- Four finger actuators in a robot hand each end in a cross pin, 2.5 × 10 mm, lying in an open slot of the frame's ledge, flush with its face. This part keeps all four pins in.
- Pin centres, y and z from the wrist axis and stand foot: (−29.1, 68.6), (−10.8, 68.5), (5.9, 68.6), (22.6, 68.0); tilted 2, 0, −3 and −6° with their actuators, which fan apart upward.
- A 4 mm wide actuator eye sits on the middle of each pin, rises upward from it, and rocks about a degree. It reaches 2.75 from the pin's centre, also downward, and so stands 1.5 out of the ledge's face.
- The ledge's face runs from z 60.5 to 5 above the pins, and 7.6 past the outer pin centres; from 1 below these its ends slant in, to y −32 and 28 at the bottom. It has M2.5 threads at (−20, 65.5) and (15, 65.5), shared with 5 mm hexagon standoffs for a circuit board.
- Each actuator pushes along its axis with up to 1,900 N, 1.3° off the ledge's face, outward.
- 1,000 a year.

The slots carry the big force; only the 1.3° lean pushes a pin outward: 1,900 × sin 1.3° = 43 N. A flat plate is enough, and one plate for four pins means one piece to remove when an actuator is changed.

It follows the ledge's outline. Four notches, 4.4 wide and open at the top, let the eyes pass with 0.2 a side, and leave 2.8 mm of each pin end covered.

The narrowest tongue is the outer one at the first pin: 5.4 wide beside the pin, but 3.5 at its root, where the bar's end slants in. It takes half a pin's load 3.6 above the notch's floor: 21.5 × 3.6 / (3.5 × 1.52² / 6) = 57 MPa. Stainless 304 sheet, 1.52 thick, carries that easily and needs no coating.

Laser cutting makes the tilted notches at no extra cost, with no bends or threads. The standoffs' studs pass through two 2.7 mm holes and clamp the bar, so it needs no screws of its own.

The part in FreeCAD (millimetres):

```python
"""Tail bar."""

import math
import FreeCAD as App
import Part
from FreeCAD import Vector

CLEAR = {1.6: 1.8, 2: 2.2, 2.5: 2.7, 3: 3.4}
KNUCKLE_X = 2
KNUCKLE_Z = 162
FINGER_PITCH = 21.6
FINGERS = {"index": (-1.5 * FINGER_PITCH, KNUCKLE_Z, 2, 30.5, "Medium"), "middle": (-0.5 * FINGER_PITCH, KNUCKLE_Z, 0, 48.5, "Long"),
           "ring": (0.5 * FINGER_PITCH, KNUCKLE_Z, -3, 55, "Medium"), "little": (1.5 * FINGER_PITCH, KNUCKLE_Z - 1, -6, 53, "Short")}
ACTUATOR_TAIL = (-8, -93.5)  # from the knuckle
LEDGE = (-32, 28, 60.5)
LEDGE_BLOCK = (7.6, -1, 5)
NOTCH = (2.2, -3.6)
BAR_T = 1.52
BAR_SCREWS = [(-20, 65.5), (15, 65.5)]


def outline(corners):
    """A face through corners (u, v), or (u, v, radius) where they are rounded."""
    points = [Vector(c[0], c[1], 0) for c in corners]
    if sum(a.cross(b).z for a, b in zip(points, points[1:] + points[:1])) < 0:
        return outline(corners[::-1])
    edges, ends = [], []
    for k, corner in enumerate(corners):
        p, before, after = points[k], points[k - 1], points[(k + 1) % len(points)]
        a, b = (before - p).normalize(), (after - p).normalize()
        half = math.acos(max(-1, min(1, a.dot(b)))) / 2
        if len(corner) < 3 or half > 1.56:
            ends.append((p, None, p))
            continue
        room = min((other - p).Length * (0.5 if len(c) > 2 else 1) for other, c in ((before, corners[k - 1]), (after, corners[(k + 1) % len(points)])))
        leg = min(corner[2] / math.tan(half), room)
        radius = leg * math.tan(half)
        ends.append((p + a * leg, p + (a + b).normalize() * (radius / math.sin(half) - radius), p + b * leg))
    for (start, crown, end), following in zip(ends, ends[1:] + ends[:1]):
        if crown is not None:
            edges.append(Part.Arc(start, crown, end).toShape())
        if (following[0] - end).Length > 1e-6:
            edges.append(Part.LineSegment(end, following[0]).toShape())
    return Part.Face(Part.Wire(edges))


def box(u0, u1, v0, v1, radius=0):
    return [(u, v, radius) if radius else (u, v) for u, v in ((u0, v0), (u1, v0), (u1, v1), (u0, v1))]


def finger_frame(name):
    y, z, fan, _, _ = FINGERS[name]
    return App.Placement(Vector(KNUCKLE_X, y, z), App.Rotation(Vector(1, 0, 0), fan))


def in_palm(name, corners, base=0):
    """Points (y, z) of a finger's frame, in the palm's."""
    frame = finger_frame(name)
    points = [frame.multVec(Vector(0, c[0], base + c[1])) for c in corners]
    return [(p.y, p.z, *c[2:]) for p, c in zip(points, corners)]


TAIL_NOTCH = box(-NOTCH[0], NOTCH[0], NOTCH[1], 10, 1)


def ledge_outline():
    """Its top lies square to each actuator."""
    (half, low, high), tail = LEDGE_BLOCK, ACTUATOR_TAIL[1]
    top = [p for name in FINGERS for p in in_palm(name, [(-half, high, 1), (half, high, 1)], tail)]
    y0, y1, bottom = LEDGE
    return outline([(y0, bottom, 2), *in_palm("index", [(-half, low, 2)], tail), *top, *in_palm("little", [(half, low, 2)], tail), (y1, bottom, 2)])


def make_tail_bar():
    """Holds the four tail pins down in their slots. Drawn flat: x and y here are the hand's y and z, and the face at z = BAR_T lies on the ledge."""
    up = Vector(0, 0, BAR_T)
    bar = ledge_outline().extrude(up)
    notches = [outline(in_palm(name, TAIL_NOTCH, ACTUATOR_TAIL[1])).extrude(up) for name in FINGERS]
    screws = [Part.makeCylinder(CLEAR[2.5] / 2, BAR_T, Vector(x, y, 0)) for x, y in BAR_SCREWS]
    return bar.cut(notches + screws).removeSplitter()


result = make_tail_bar()
Part.show(result)
```
